- The grip by which one person lifts and shuts the lid of a laboratory chest freezer, usually in thick insulating gloves.
- Two cast aluminium brackets hold it, with facing shoulders 294 mm apart. From each shoulder a spigot reaches 15 mm into the bar. The spigots will be made to suit the bar's bore, and the shoulders to suit its outside.
- Its axis runs level, 48 mm in front of the lid's face. At least 35 mm must stay free behind it for gloved fingers.
- Worst load: 250 N upward at the middle.
- Springs balance the lid, so added weight at the handle is unwelcome.
- Room air up to 30 °C; wiped with mild detergent and 70% ethanol.
- 400 are needed each year.

I treat the bar as a beam resting on its two ends, which is the hard case, since bonded ends would help it.

- **Section:** a tube of 20 x 2 mm has a section modulus of 464 mm³. At the middle it sees 250 x 294 / 4 / 464 = 40 MPa, far below the yield of 6063-T6. It bends by about 250 x 294³ / (48 x 69000 x 4637) = 0.4 mm, too little to feel.
- **Diameter:** 20 mm leaves 48 - 10 = 38 mm behind the bar for a gloved hand.
- **Tube:** it weighs about 90 g. A solid bar of the same diameter would weigh about 250 g, and the open bore takes the spigots.
- **Length:** 294 mm, cut square, so both ends close against the shoulders.

Standard extruded tube only has to be sawn, with no tooling for 400 a year. Black powder coating stands the wiping.

The part in FreeCAD (millimetres):

```python
"""Handle bar."""

import FreeCAD as App
import Part
from FreeCAD import Vector

HANDLE_L = 366
BAR_D = 20
BAR_WALL = 2
BOSS_W = 36

bore = BAR_D - 2 * BAR_WALL
start = BOSS_W - HANDLE_L / 2
end = HANDLE_L / 2 - BOSS_W

axis = Vector(1, 0, 0)
at = Vector(start, 0, 0)

bar = Part.makeCylinder(BAR_D / 2, end - start, at, axis)
result = bar.cut(Part.makeCylinder(bore / 2, end - start, at, axis))

Part.show(result)
```
